On the front of a coffee kiosk sits an order panel with display, scanner and card reader. We need the coloured base layer of its surround, between the sheet front and a second frame.

Datum: the middle of the second frame. That frame is 440 x 238 mm with corners of R36, and the base layer must show 22 mm below it as a ledge. The units pass through an opening of 398 x 196 mm, R8, which sheet and frame share. They are carried from behind, so customers' pushes don't reach this piece. It carries the frame and a thin face plate, under 1 kg together.

Four 3.5 x 25 tapping screws come from behind at x ±209.5, y ±70, through the 1.5 mm sheet and this piece. They need at least 10 mm of grip in the frame. Indoors, wiped daily, touched by hands. 150 a year.

Screw length limits the thickness. Of 25 mm, the sheet takes 1.5 and the frame needs 10, so at most 13.5 is left. I take 12 mm sheet, which gives the screws 11.5 in the frame.

The outline is 440 x 260 with R36 corners. It lines up with the frame at the top and sides and leaves the 22 mm ledge below. The opening repeats the 398 x 196 of its neighbours and so sits 11 above the piece's own middle. The rim left at the sides is 21 wide, with the screws in its centre, through holes of 4.

A 5 mm round on the outer front edge makes the ledge pleasant to the hand and easy to wipe. Next to the frame it shows as a groove.

ABS routs cleanly and takes paint. At 150 a year a mould for a piece this size wouldn't pay.

The model, in FreeCAD:

```python
"""Console body. Its origin is the middle of its back, 11 mm below the middle of the second frame; y points up and z away from the sheet front."""

import FreeCAD as App
import Part
from FreeCAD import Vector

CONSOLE_W = 440
CONSOLE_H = 260
CONSOLE_R = 36
CONSOLE_LIP = 22
CONSOLE_BODY_T = 12
CONSOLE_RIM = 21


def grid(xs, ys):
    return [(x, y) for x in xs for y in ys]


def both(v):
    return (-v, v)


def plate(w, h, r, t, x=0, y=0):
    box = Part.makeBox(w, h, t, Vector(x - w / 2, y - h / 2, 0))
    corners = [e for e in box.Edges if abs(e.CenterOfMass.z - t / 2) < 0.01]
    return box.makeFillet(r, corners)


CONSOLE_SCREWS = grid(both(CONSOLE_W / 2 - CONSOLE_RIM / 2), both(70))
CONSOLE_OPENING = (CONSOLE_W - 2 * CONSOLE_RIM, CONSOLE_H - CONSOLE_LIP - 2 * CONSOLE_RIM, 8)
CONSOLE_BODY_HOLES = [
    Part.makeCylinder(4 / 2, CONSOLE_BODY_T + 2, Vector(x, y + CONSOLE_LIP / 2, -1))
    for x, y in CONSOLE_SCREWS
]
CONSOLE_EDGE = 5

body = plate(CONSOLE_W, CONSOLE_H, CONSOLE_R, CONSOLE_BODY_T)
body = body.makeFillet(CONSOLE_EDGE, [e for e in body.Edges if e.CenterOfMass.z > CONSOLE_BODY_T - 0.01])
body = body.cut(plate(*CONSOLE_OPENING, CONSOLE_BODY_T, y=CONSOLE_LIP / 2))
body = body.cut(CONSOLE_BODY_HOLES)

result = body
Part.show(result)
```
